- One of nine identical flat coils in a row, cast into the moving blade of an ironless linear motor; three in series make a phase.
- Datum: the coil's centre in plan, and the blade's lower face for height.
- Magnets above and below: 18 mm wide at a 21 mm pitch, 71 mm long across the travel, centred on the coil.
- Neighbouring coils sit 28 mm away on each side. A metal wall stands 45.5 mm in front; the blade ends 47 mm behind.
- The blade is 12.6 mm thick and needs at least 0.6 mm of resin over each face.
- Both wire ends leave at the front, 3.6 mm either side of the middle and 2.2 mm up, and pass the metal wall through a notch 11 mm wide that reaches 3.6 mm up. Then they turn apart: the start into a splice 50.5 mm in front and 4.2 mm up, the finish into a lane 53.1 mm in front, left long to reach a splice up to 73 mm to the side.
- A sensor finger 8.4 mm wide runs in the resin under the front end of some coils, 0.2 to 0.6 mm up; the parts on it stand up into the opening.
- 1.7 A rms continuous, 6.8 A for 1 s; at most 5 W at 1.7 A, warm. Hottest turn 140 °C at trip.
- 2,700 a year.

Thrust comes from copper lying across the magnets, so the coil fills its place: 27.4 mm wide at a 28 mm pitch, and 11.2 mm high with 0.7 mm left for resin on each face. The window is 73 mm long, which puts the end turns just outside the 71 mm magnets. Its 10 mm width takes the parts on the sensor finger and gives a mean span of 18.7 mm, close to the 21 mm pole.

It is wound from self-bonding round wire on a split mandrel, baked and coated, so it holds its shape without a bobbin taking up copper room. Inside the coat, 8.5 × 11.0 mm takes 11 layers of 14 turns of 0.75 mm wire, 0.67 mm bare. That is 154 × 0.191 = 29.4 m, 1.43 ohm cold and about 1.6 ohm warm, or 4.6 W at 1.7 A.

Both ends leave the outer layer, so neither crosses the face and adds height. They bend at a 2 mm radius toward their splices.

The model, in OpenSCAD:

```openscad
// Coil. The turns are drawn as one ring, and the finish tail only as far as its first bend.
// x = 0 is the coil's middle; y = 0 lies 35.5 mm in front of its centre, and z = 0 lies 0.4 mm under the blade's lower face.

$fn = 96;

MAGNET_L = 71;
GAP = 14.4;  // between the magnet rows
RUNNING_GAP = 0.9;
RELIEF = 0.4;  // the blade's lower face lies this far over z = 0
BAR_T = RELIEF + GAP - 2 * RUNNING_GAP;
COIL_Y = MAGNET_L / 2;
WINDOW_W = 10;
WINDOW_L = 73;
WINDOW_R = 1;
WIRE_D = 0.75;
BUILD = 8.7;
SKIN = 0.7;  // glass cloth and resin on both faces of the coils and on their windows' walls
COIL_H = BAR_T - RELIEF - 2 * SKIN;
COIL_W = WINDOW_W + 2 * BUILD;
COIL_L = WINDOW_L + 2 * BUILD;
COIL_R = WINDOW_R + BUILD;
COIL_FRONT = COIL_Y - COIL_L / 2;
COIL_Z = RELIEF + SKIN;
TAIL_X = 3.6;
TAIL_Z = 2.6;
TAIL_R = 2;
SPLICE_L = 5;
SPLICE_Y = -15;
SPLICE_Z = 4.6;
LINK_LANE = -17.6;
TAIL_END = TAIL_X + TAIL_R + SPLICE_L;  // from the coil's middle: the start to the left, the finish to the right
START_TAIL = [
    [-TAIL_X, COIL_FRONT + WIRE_D, TAIL_Z],
    [-TAIL_X, COIL_FRONT - TAIL_R, TAIL_Z],
    [-TAIL_X, SPLICE_Y, SPLICE_Z],
    [-TAIL_END, SPLICE_Y, SPLICE_Z]
];
FINISH_TAIL = [
    [TAIL_X, COIL_FRONT + WIRE_D, TAIL_Z],
    [TAIL_X, LINK_LANE, TAIL_Z],
    [TAIL_END, LINK_LANE, TAIL_Z]
];

function unit(v) = v / norm(v);

// v turned by the angle a about the unit vector n
function turn(v, n, a) = v * cos(a) + cross(n, v) * sin(a) + n * (n * v) * (1 - cos(a));

// The wire's cross-sections from corner i to the end; section holds points relative to the wire's axis.
function sections(corners, section, i = 1) =
    i == len(corners) - 1
    ? [[for (q = section) corners[i] + q]]
    : let (
        d0 = unit(corners[i] - corners[i - 1]),
        d1 = unit(corners[i + 1] - corners[i]),
        angle = acos(d0 * d1),
        n = unit(cross(d0, d1)),
        inward = TAIL_R * cross(n, d0),
        centre = corners[i] - d0 * TAIL_R * tan(angle / 2) + inward,
        steps = ceil($fn * angle / 360)
    )
    concat(
        [for (k = [0 : steps]) [for (q = section) centre + turn(q - inward, n, angle * k / steps)]],
        sections(corners, [for (q = section) turn(q, n, angle)], i + 1)
    );

// A wire that leaves the coil toward the front, and bends at each corner between its ends.
module tail(corners) {
    m = $fn;
    section = [for (k = [0 : m - 1]) WIRE_D / 2 * [cos(360 * k / m), 0, sin(360 * k / m)]];
    rings = concat([[for (q = section) corners[0] + q]], sections(corners, section));
    last = len(rings) - 1;
    polyhedron(
        points = [for (ring = rings) for (p = ring) p],
        faces = concat(
            [[for (k = [0 : m - 1]) k]],
            [for (j = [0 : last - 1]) for (k = [0 : m - 1])
                [j * m + k, (j + 1) * m + k, (j + 1) * m + (k + 1) % m, j * m + (k + 1) % m]],
            [[for (k = [m - 1 : -1 : 0]) last * m + k]]
        ),
        convexity = 4
    );
}

module rounded_rectangle(w, l, r) {
    offset(r = r)
        square([w - 2 * r, l - 2 * r], center = true);
}

union() {
    translate([0, COIL_Y, COIL_Z])
        linear_extrude(height = COIL_H, convexity = 4)
            difference() {
                rounded_rectangle(COIL_W, COIL_L, COIL_R);
                rounded_rectangle(WINDOW_W, WINDOW_L, WINDOW_R);
            }
    tail(START_TAIL);
    tail(FINISH_TAIL);
}
```
